Water clings to the glass rim of our 100 mL media bottle and runs down the thread. Design a ring that gives the rim a clean pouring edge. It stays on when the bottle is opened, but comes off by hand for cleaning.

Heights are from the glass rim, diameters in mm:
- **Glass:** bore 30; flat of the rim 31.6 to 36.3; outside 37.6 at the top, widening to a rounded lip of 38.6 between −2.2 and −3.0. The lip's back then slopes in at 35° from the axis to a groove of 37.2, which ends at −5.3.
- **Cap:** thread crests of 42.3 pass over the ring. The roof stops at +2.6. Its plug, 30.4 across, enters the bore. A rib 34.8 across and 0.6 wide stops at +0.6 and must clamp the ring with 95 N.

It sees steam up to 140 °C, −40 °C, ethanol and bleach. Make 200,000 a year.

The ring must stretch over glass, bear steam and shed water, so it is injection moulded in medical polypropylene with a 0.5 mm skirt.

The bead is 37.6 mm across and catches the lip by 0.5 mm a side. Snapping on stretches it 0.5/18.8 = 2.7%, and the warm ring strips off its core the same way. At 140 °C it grows about 0.3 mm a side, which leaves 0.2 mm of catch. The bead's slope matches the lip's back and sits 0.15 mm high on it, so it pulls the flange down on the rim.

The flange is 0.6 mm thick, to fill the gap under the cap's rib. The clamp load is 95/(π × 34.8 × 0.6) = 1.4 MPa, which is light. Its opening is 32 mm, clear of the bore and the plug.

The flare ends in a 0.4 mm edge, 41.2 mm across. That leaves 0.55 mm a side inside the cap's thread and 1.2 mm under its roof.

CAD program (CadQuery, mm):

```python
"""Pouring ring."""

import math
import cadquery as cq

RIM_ROUND = 0.8
RIM_R = 18.8
LIP_R = 19.3
CREST = 2.2
LIP_H = 3
BACK = math.tan(math.radians(35))  # from the axis, so that the ring peels off by thumb and strips off its core
RING_R, FLARE_H, EDGE_T = 20.6, 1.4, 0.4  # pouring edge, 0.5 a side inside the cap's thread crests (42.3 across)
RING_WALL, RING_SKIRT = 0.5, 3.9
FLANGE_R, FLANGE_T = 16, 0.6  # covers the flat of the rim
CATCH = 0.5  # of the bead under the lip; 0.2 is left at 140 C
DRAW_DOWN = 0.15  # the bead stands so much too high on the lip's back, and pulls the flange tight on the rim
BEAD_R, BEAD_TOP = LIP_R - CATCH, DRAW_DOWN - LIP_H
RING_OUTSIDE = [
    (BEAD_R + RING_WALL, -RING_SKIRT), (LIP_R + RING_WALL, BEAD_TOP, 1.5),  # skirt, which follows the lip with an even wall
    (RIM_R + RING_WALL + 0.1, 0, 0.8), (RING_R, FLARE_H - EDGE_T),  # flare
]
RING_TOP = [(RING_R, FLARE_H), (RIM_R, FLANGE_T, 2), (FLANGE_R + FLANGE_T, FLANGE_T, 0.5), (FLANGE_R, 0)]  # pouring face
RING_INSIDE = [
    (RIM_R, 0, RIM_ROUND), (LIP_R, -CREST, 2), (LIP_R, BEAD_TOP, 1),  # seat on the lip
    (BEAD_R, BEAD_TOP - CATCH / BACK, 0.3), (BEAD_R, -RING_SKIRT, 0.2),  # snap bead
]


def section(corners):
    """A half section about Z through the corners, each (r, z) or (r, z, rounding); the first is sharp."""
    points = [cq.Vector(*c[:2]) for c in corners]
    sketch = cq.Workplane("XZ").moveTo(points[0].x, points[0].y)
    for i in range(1, len(corners)):
        corner = points[i]
        if len(corners[i]) == 2:
            sketch = sketch.lineTo(corner.x, corner.y)
            continue
        radius = corners[i][2]
        back = (points[i - 1] - corner).normalized()
        ahead = (points[(i + 1) % len(points)] - corner).normalized()
        half = back.getAngle(ahead) / 2
        reach = radius / math.tan(half)
        start, end = corner + back * reach, corner + ahead * reach
        middle = corner + (back + ahead).normalized() * (radius / math.sin(half) - radius)
        sketch = sketch.lineTo(start.x, start.y).threePointArc((middle.x, middle.y), (end.x, end.y))
    return sketch.close()


ring = section(RING_OUTSIDE + RING_TOP + RING_INSIDE).revolve(360, (0, 0), (0, 1))

result = ring
```
